The floating brush head of a solar-panel robot must, when it runs level, ride up steps of 60 mm without its metal end plates touching glass or module frames. Each end plate needs a sliding shoe on its left face.

Coordinates are from the roller's axis (x forward, z up, mm); the glass lies at z -75.
- The plate is 8 thick. Its lower edge runs through (96, -5), (14, -39.5), (-17, -41) and (-126, -15).
- On one plate a bearing unit shares the face: a 42 boss round the axis.
- On the other, bristles of 75 radius turn 8 from the face, and a beam's underside lies at z -14 behind x -80. In front, a spray bar's underside lies at z 11 from x 85 on, and a strip brush hangs from it, whose holder starts at x 101.
- With the head right down, the plate's lower edge comes down to about 6 above the glass.

The drives can push one shoe against a step with up to 570 N. It wears and is replaced on site. One design must suit both ends; 600 a year.

The shoe must slide on glass without scratching and be cheap to replace. Acetal sheet does both, and a laser cuts the profile without a mould.

It is 6 mm thick, which leaves 2 mm to the bristles. The sliding edge stands 3 mm below the plate's, so plastic touches first and still clears the glass by about 3 mm with the head right down. In front it rises at about 23° to some 66 mm above the glass, so with the head level a 60 mm step meets the ramp. A flatter ramp at the rear serves for reversing. The corners are rounded 3 mm.

The upper edge dips under the bearing boss and stays below the beam, and the front end stops about 5 mm below the spray bar and 4 mm behind the strip's holder, so the same piece fits both plates. Three countersunk holes take M4 screws into the plate. They share the 570 N push, about 190 N each, and their heads lie flush.

The model, in CadQuery:

```python
"""Skid, in side view: x forward from the front axle, y up from the glass, so the roller's axis lies at (282, 75). z points right, and z = SKID_T bears on the end plate."""

import cadquery as cq

CLEARANCE = {3: 3.4, 4: 4.5, 5: 5.5, 6: 6.6, 8: 9}
COUNTERSINK = {4: 9, 5: 11.2, 6: 13.5}
SKID = [(380, 67.5), (297, 32.5), (265, 31), (170, 53.5), (170, 60), (206, 60), (266, 47), (293, 48), (372, 81.5)]  # its lower edge lies 3 below the end plate's, and 3 above the glass with the head right down
SKID_T, SKID_SCREWS = 6, [(360, 69), (325, 54), (235, 47)]


skid = (
    cq.Workplane("XY")
    .polyline(SKID)
    .close()
    .extrude(SKID_T)
    .edges("|Z")
    .fillet(3)
    .faces("<Z")
    .workplane(origin=(0, 0, 0))
    .pushPoints([(x, -y) for x, y in SKID_SCREWS])  # seen from below, y points down
    .cskHole(CLEARANCE[4], COUNTERSINK[4], 90)
)

result = skid
```
